After each transfer a pipetting head must push 96 used tips off its nozzles together. Design the plate that does it. Datum: middle of the nozzle array, head's underside z = 0.

- Nozzles: 12 x 8 at 9 mm pitch, 5.2 mm diameter, each with a rubber ring 5.4 mm across that must pass freely.
- Tips: collars 7.4 mm outside, 5.3 mm inside, upper edges at z = -5.4 when fitted. At rest the plate lies against the head and doesn't touch them.
- Four driven rods, 5.9 mm diameter, at (±58.5, ±15), with M3 threads in their lower ends; they push the plate 6 mm down.
- Outline within the head casing, 136 x 90 mm. Nothing may stand out below.
- Load: 280 N, shared by the tips.
- Wet with reagents, wiped with ethanol.
- 120 a year.

Thin webs, wet work and a push at only four points call for a stiff, bare metal: stainless 303, milled and passivated, with no coating to wear at the hole edges.

The plate is 4.4 mm thick, which leaves 1 mm above the tips at rest and 5 mm of working stroke. The holes are 5.6 mm: the rubber rings pass, and a 0.9 mm land still catches each collar, all round except at the open side of the outer rows.

Bending is worst across a row of eight holes, where 23.8 mm of metal remains. With rods 117 mm apart the moment is 140 × 31.5 = 4.4 N m, and the stress 4,400/77 = 57 MPa, well inside the steel's strength.

The outline is 132 x 67 mm, so the outer rows break through the long edges. They are drilled before the outline is cut, while the drill still has metal all round. Countersunk M3 screws keep the underside flush.

The part in CadQuery (millimetres):

```python
"""Stripper. Here z = 0 is the plate's own underside; at rest the head's underside lies at z = 4.4."""

import cadquery as cq


def grid(xs, ys):
    return [(x, y) for x in xs for y in ys]


def both(size, about=0):
    return about - size, about + size


def row(count, pitch, about=0):
    return [about + (k - (count - 1) / 2) * pitch for k in range(count)]


CLEAR = {3: 3.4, 4: 4.5, 5: 5.5, 6: 6.6}
COUNTERSINK = {3: 6.72, 4: 8.96, 5: 11.2, 6: 13.44}
WELL_PITCH = 9
CHANNELS = grid(row(12, WELL_PITCH), row(8, WELL_PITCH))
STRIPPER_L, STRIPPER_W, STRIPPER_T, STRIPPER_HOLE = 132, 67, 4.4, 5.6
RODS = grid(both(58.5), both(15))


plate = (
    cq.Workplane("XY")
    .rect(STRIPPER_L, STRIPPER_W)
    .extrude(STRIPPER_T)
    .edges("|Z")
    .fillet(2)
    .faces("<Z")
    .workplane(origin=(0, 0, 0))
    .pushPoints(CHANNELS)
    .hole(STRIPPER_HOLE)  # the outer rows break through the long edges
    .faces("<Z")
    .workplane(origin=(0, 0, 0))
    .pushPoints(RODS)
    .cskHole(CLEAR[3], COUNTERSINK[3], 90)
)

result = plate
```
